- Job: covers the back of the hand in a powered rehabilitation glove, with the web beside the index finger.
- Datum: middle of the wrist; x toward the thumb, y toward the fingers, back of the hand at z = 0.
- Cuff: its front edge passes through (0, 94.7) and falls 7° toward the thumb. Butted and sewn.
- Little finger's piece: butted along a line from (−37, 99) to (−40, 112).
- Ring, middle and index knuckle pieces: they meet the front edge at (−28, 113.5), (0, 123) and (26, 118), turned 9°, 2° and −3°. Each has a 17 mm tab that steps down under this part.
- Thumb sleeve: slopes 53° down. Its rear edge is centred at (64, 93, −30), with an 11 mm tab; this part meets its index-side half.
- Actuator feet are glued on top and push with up to 15 N.
- Worn against skin, daily.
- 30,000 a year.

The awkward place is the web, where the surface drops 53° and the skin moves most. A seam there would rub, so I make back and web one piece. It is 1 mm stretch laminate, die-cut flat and hot-folded along one straight line with a 7 mm inside radius.

The cuff edge is plain, because that joint is butted. The front edge follows the three knuckle seams as steps. At each one a notch 17.2 mm wide and 2.6 mm deep makes room for the neighbour's tab as it steps down, so the lapped cloth lies level on top and the actuator's feet sit flat. A half notch does the same at the thumb.

The web runs on beside the index finger and along the thumb, and its front corner is rounded to 10 mm.

CAD program (CadQuery, mm):

```python
"""Back panel. Its y axis is the line where the web's fold begins: the origin lies at (22.9, -3.4, 0) from the middle of the wrist, and the axes are turned -8.6 degrees about z."""

import math
import cadquery as cq

SHORT, LONG = 12.5, 16  # ribbed length of a section
HOOP_W = 7.5
BASE_L = 16
FIXED_SECTIONS = 2  # these lie on the back of the hand, which keeps them nearly straight; they are taken as rigid
FIRST_FREE = FIXED_SECTIONS + 1
DIGITS = {  # root, splay, pitch, roll, sections
    "little": ((-36, 47, 0), 14.5, 0, 0, [SHORT] * 6),
    "ring": ((-19, 57, 0), 9, 0, 0, [SHORT] * 4 + [LONG] * 3),
    "middle": ((2, 66, 0), 2, 0, 0, [SHORT] * 4 + [LONG] * 3),
    "index": ((23, 61, 0), -3, 0, 0, [SHORT] * 7),
    "thumb": ((41, 45, -9), -26, -22, 50, [SHORT] * 5),
}
CLOTH, CUFF_T, SEAM = 1, 1.5, 0.02
STALL_W = 24
TAB_W = 17
THUMB_TAB_W = 11
JOGGLE = 30
STALL_SHIFT = 5  # each length of cloth begins so far past a hoop's middle, so that its lap lies under the hoop
CUFF_TURN = -7
CUFF_TO = 94
WEB_R, WEB_FRONT, WEB_THUMB = 8, [(41, 128), (43, 120)], 70  # the thumb's web: its fold, its front corners, and its end along the thumb
WEB_FRONT_R = 10  # rounds the second front corner


def shift(x, y, z):
    return cq.Location(cq.Vector(x, y, z))


def turn(axis, angle):
    return cq.Location(cq.Vector(0, 0, 0), cq.Vector(*axis), angle)


def spot(frame, *point):
    return cq.Vector(*(frame * shift(*point)).toTuple()[0])


def way(frame, *direction):
    return spot(frame, *direction) - spot(frame, 0, 0, 0)


X, Y, Z = (1, 0, 0), (0, 1, 0), (0, 0, 1)
CUFF = turn(Z, CUFF_TURN)
DIGIT = {
    name: shift(*root) * turn(Z, splay) * turn(X, pitch) * turn(Y, roll)
    for name, (root, splay, pitch, roll, _) in DIGITS.items()
}


def sections(digit):
    return DIGITS[digit][4]


def hoop_y(digit, k):
    """Middle of the hoop that follows section k, counted from 1."""
    return BASE_L + sum(sections(digit)[:k]) + (k - 0.5) * HOOP_W


def stall_y(digit, k):
    """Where the cloth under section k begins."""
    return hoop_y(digit, k - 1) + STALL_SHIFT


def allowance(radius, angle):
    return math.radians(abs(angle)) * (radius + CLOTH / 2)


def folded(flat, radius, angle):
    """Cloth under z = 0, rolled down about a line along y that begins at x = 0."""
    width = allowance(radius, angle)
    axis = cq.Vector(0, 0, -CLOTH - radius), cq.Vector(0, 1, -CLOTH - radius)

    def strip(x0, x1):
        room = cq.Workplane("XY", origin=(x0, 0, 0)).box(x1 - x0, 1000, 4 * CLOTH, centered=(False, True, True))
        return flat.intersect(room)

    ribs = []
    for f in (0, 0.25, 0.5, 0.75, 1):
        box = strip(f * width - 1e-4, f * width + 1e-4).faces(">Z").val().BoundingBox()
        corners = [(box.ymin, 0), (box.ymax, 0), (box.ymax, -CLOTH), (box.ymin, -CLOTH)]
        rib = cq.Wire.makePolygon([cq.Vector(0, y, z) for y, z in corners], close=True)
        ribs.append(rib.rotate(*axis, f * angle))
    bend = cq.Workplane(obj=cq.Solid.makeLoft(ribs))
    flap = strip(width, 500).translate((-width, 0, 0)).rotate(*axis, angle)
    return strip(-500, 0).union(bend).union(flap)


SIDE = STALL_W / 2


def joggle(under):
    """The slope and the whole run of a tab's step down under cloth of that thickness."""
    angle, radii = math.radians(JOGGLE), 3 * CLOTH
    slope = (under + SEAM - radii * (1 - math.cos(angle))) / math.sin(angle)
    return slope, radii * math.sin(angle) + slope * math.cos(angle)


def notch(end, width=TAB_W, under=CLOTH):
    """Corners of the room for the next tab's step in a front edge at that y, from +x to -x."""
    half, floor = width / 2 + 0.1, end - joggle(under)[1]
    return [(half, end), (half, floor), (-half, floor), (-half, end)]


def on(digit, u, v):
    """A corner on the back of the hand, u across and v along that digit."""
    p = spot(DIGIT[digit], u, v, 0)
    return p.x, p.y


def level(digit, u, frame, y):
    """How far along the digit its line at u crosses the line y of another frame."""
    a, b = (spot(frame.inverse * DIGIT[digit], u, v, 0).y for v in (0, 1))
    return (y - a) / (b - a)


def seen_from(frame, corners):
    return [spot(frame.inverse, x, y, 0).toTuple()[:2] for x, y in corners]


ROOT = stall_y("middle", FIRST_FREE)


def at_seam(digit, u):
    return on(digit, u, level(digit, u, CUFF, CUFF_TO + SEAM))


def beside(digit, u, other, v):
    """The corner on the digit's line at u that is level with v on the other digit."""
    return on(digit, u, level(digit, u, DIGIT[other], v))


def notch_on(digit, end):
    return [on(digit, u, v) for u, v in notch(end)]


THUMB_UP = way(DIGIT["thumb"], 0, 0, 1)
WEB_BEND = WEB_R - CLOTH, math.degrees(THUMB_UP.getAngle(cq.Vector(0, 0, 1)))
WEB_ROLL = turn(Z, math.degrees(math.atan2(THUMB_UP.y, THUMB_UP.x))) * shift(
    THUMB_UP.dot(spot(DIGIT["thumb"], 0, 0, 0)) / math.hypot(THUMB_UP.x, THUMB_UP.y)
    - WEB_R * math.tan(math.radians(WEB_BEND[1] / 2)),
    0,
    0,
)  # where the back of the hand turns down into the thumb's web


def back_panel_corners():
    """The back panel laid flat, with the thumb's web at its +x side."""
    top = [
        WEB_FRONT[0],
        on("index", SIDE + SEAM, level("index", SIDE, cq.Location(), WEB_FRONT[0][1] + 3)),
        on("index", SIDE + SEAM, ROOT - SEAM),
        *notch_on("index", ROOT - SEAM),
        on("index", -SIDE - SEAM, ROOT - SEAM),
        beside("index", -SIDE - SEAM, "middle", ROOT - SEAM),
        *notch_on("middle", ROOT - SEAM),
        beside("ring", SIDE + SEAM, "middle", ROOT - SEAM),
        on("ring", SIDE + SEAM, ROOT - SEAM),
        *notch_on("ring", ROOT - SEAM),
        beside("little", SIDE + SEAM, "ring", ROOT - SEAM),
        at_seam("little", SIDE + SEAM),
    ]
    _, _, floor, edge = notch(ROOT - SEAM, THUMB_TAB_W, CUFF_T)
    flank = [
        (0, level("thumb", 0, CUFF, CUFF_TO + SEAM)),
        (0, floor[1]),
        floor,
        edge,
        (-SIDE - SEAM, edge[1]),
        (-SIDE - SEAM, WEB_THUMB),
    ]
    slope = WEB_ROLL * shift(0, 0, -WEB_R) * turn(Y, WEB_BEND[1]) * shift(-allowance(*WEB_BEND), 0, WEB_R)
    flat = [spot(slope.inverse * DIGIT["thumb"], u, v, 0).toTuple()[:2] for u, v in flank]
    return seen_from(WEB_ROLL, [WEB_FRONT[1], *top, at_seam("index", SIDE)]) + flat


corners = back_panel_corners()
panel = (
    cq.Workplane("XY")
    .polyline(corners)
    .close()
    .extrude(-CLOTH)
    .edges(cq.selectors.NearestToPointSelector((*corners[0], -CLOTH / 2)))
    .fillet(WEB_FRONT_R)
)

result = folded(panel, *WEB_BEND)
```
